At the top of a welding arm's upper link, a tube 90 mm across enters a joint housing, and this part has to cover the screws there and soften knocks against people and workpieces. Measured from the seam, the housing side has a rebate 88 mm across and 7.5 mm wide over eight countersunk M3 screws; on the other side the plain tube runs on. It meets spatter, dust and hand pressure up to 150 N, and a fitter must be able to take it off and put it back whenever the joint is opened. The yearly need is 300.

It has to stretch over the tube, stay put without glue and bear hot spatter. Silicone does all three. The bore has a step and the outside has bevels, so it is moulded and not cut from plain tube.

The collar is 26 mm long: 7.5 mm fills the rebate and 18.5 mm runs over the tube as the bumper. When free, its bore is 86.2 mm at the rebate and 88.2 mm on the tube. Both are 1.8 mm under their seats, so it grips with about 2% stretch and still rolls off by hand.

The step in the bore hooks into the rebate, and that stops it from creeping along the tube. Over the tube the wall is 2.4 mm, which leaves a soft layer standing proud of the metal on every side. Both outer ends are bevelled, so a sleeve or a cable slides over them.

The part in FreeCAD (millimetres):

```python
"""Collar. The band at the top of the upper arm, which runs on over the tube as a bumper."""

import FreeCAD as App
import Part
from FreeCAD import Vector

SOCKET, BAND = 7.5, 1  # depth of a coupling socket; thickness of the band over its screws
COLLAR_GRIP = 0.9
LARGE_R = 45  # outside radius
COLLAR, COLLAR_WALL = 26, 1.5


def half(points):
    """The half section (r, z) of a round piece."""
    corners = [Vector(r, 0, z) for r, z in points]
    return Part.Face(Part.makePolygon(corners + corners[:1]))


def collar_profile():
    r, lip, bore = LARGE_R, LARGE_R - BAND - COLLAR_GRIP, LARGE_R - COLLAR_GRIP
    return [
        (lip, -SOCKET),
        (r + COLLAR_WALL / 3, -SOCKET),
        (r + COLLAR_WALL, -SOCKET + 1),
        (r + COLLAR_WALL, COLLAR - SOCKET - 1),
        (r + COLLAR_WALL / 3, COLLAR - SOCKET),
        (bore, COLLAR - SOCKET),
        (bore, 0),
        (lip, 0),
    ]


collar = half(collar_profile()).revolve(Vector(0, 0, 0), Vector(0, 0, 1), 360)

result = collar
Part.show(result)
```
